Two small plugs on top of the wrist motor need a fixed place under its cover. The origin is the motor's axis, in the plane of the encoder's flange.

The encoder's body is 34 mm across and rises through this plane. Its flange, 47 mm across and 3 mm thick, is held by two M3×8 screws at x 0, y ±20.5, which need at least 3 mm of thread below it. The cover's inner wall is 41 mm from the axis. Below the flange, the motor's top 20 mm is 48 mm across. Six M4 bolts further down hold the motor, on a 77 mm circle at 30°, 90° and so on from x. They go in from above with the bracket already on, so their 7 mm heads need a free way past it.

The plugs snap into sheet of about 1.5 mm. One is 8.3 × 6.9 mm, the other 5.8 × 5.6 mm, longer side radial. They reach 15 mm down, so they must pass beside the motor. A fitter pulls them apart by hand. The space is dry. One per robot, 500 a year.

There are no free threads up here, so the bracket borrows the encoder's two screws. It is a flat laser-cut plate of 5052, 1.52 mm thick, which suits the plugs' snaps. It leaves the M3×8 screws 3.5 mm of thread; a 2.5 mm plate would leave only 2.5.

Two arms reach round the encoder in a 34.6 mm cut-out and end at the screw holes. On the other side the plate runs out as a tongue 28 mm wide, which the heads of the nearest motor bolts, at y ±19.25, pass with 1.75 mm to spare. The plugs sit there at x 30.5, y ±6.5, in openings 0.2 mm larger than their bodies. The nearer edge is 26 mm from the axis, so both pass beside the 24 mm radius of the motor.

The tongue ends at x 37. With 3 mm corner radii it stays about 2 mm inside the cover's wall.

The model, in FreeCAD:

```python
"""Plug bracket."""

import math
import FreeCAD as App
import Part
from FreeCAD import Vector

CLEAR = {3: 3.4, 4: 4.5, 5: 5.5, 6: 6.6}


def circle_of(pcd, count, start=0):
    return [(pcd / 2 * math.cos(math.radians(start + 360 * k / count)), pcd / 2 * math.sin(math.radians(start + 360 * k / count))) for k in range(count)]


POWER_PLUG = (8.3, 6.9)
SENSOR_PLUG = (5.8, 5.6)


class INLINE:
    play = 0.2


class ENCODER:
    d = 34
    screws = circle_of(41, 2, 90)


class PLUG_BRACKET:
    t = 1.52
    half = [(-4.5, 25), (14, 25), (25, 14), (37, 14)]
    corner = 3
    plugs = [(30.5, 6.5), (30.5, -6.5)]  # phases, winding sensor


b = PLUG_BRACKET
outline = [Vector(x, -y, 0) for x, y in b.half] + [Vector(x, y, 0) for x, y in b.half[::-1]]
flat = Part.Face(Part.makePolygon(outline + outline[:1]))
bracket = flat.extrude(Vector(0, 0, b.t))
bracket = bracket.makeFillet(b.corner, [e for e in bracket.Edges if e.BoundBox.ZLength > b.t / 2])

# the encoder's opening, with the cylinder's seam on the open side
opening = Part.makeCylinder(ENCODER.d / 2 + 0.3, b.t + 2, Vector(0, 0, -1))
cuts = [opening.rotated(Vector(0, 0, 0), Vector(0, 0, 1), 180)]
for x, y in ENCODER.screws:
    cuts.append(Part.makeCylinder(CLEAR[3] / 2, b.t + 2, Vector(x, y, -1)))
for (x, y), size in zip(b.plugs, (POWER_PLUG, SENSOR_PLUG)):
    w, h = (side + INLINE.play for side in size)
    cuts.append(Part.makeBox(w, h, b.t + 2, Vector(x - w / 2, y - h / 2, -1)))
bracket = bracket.cut(cuts)

result = bracket
Part.show(result)
```
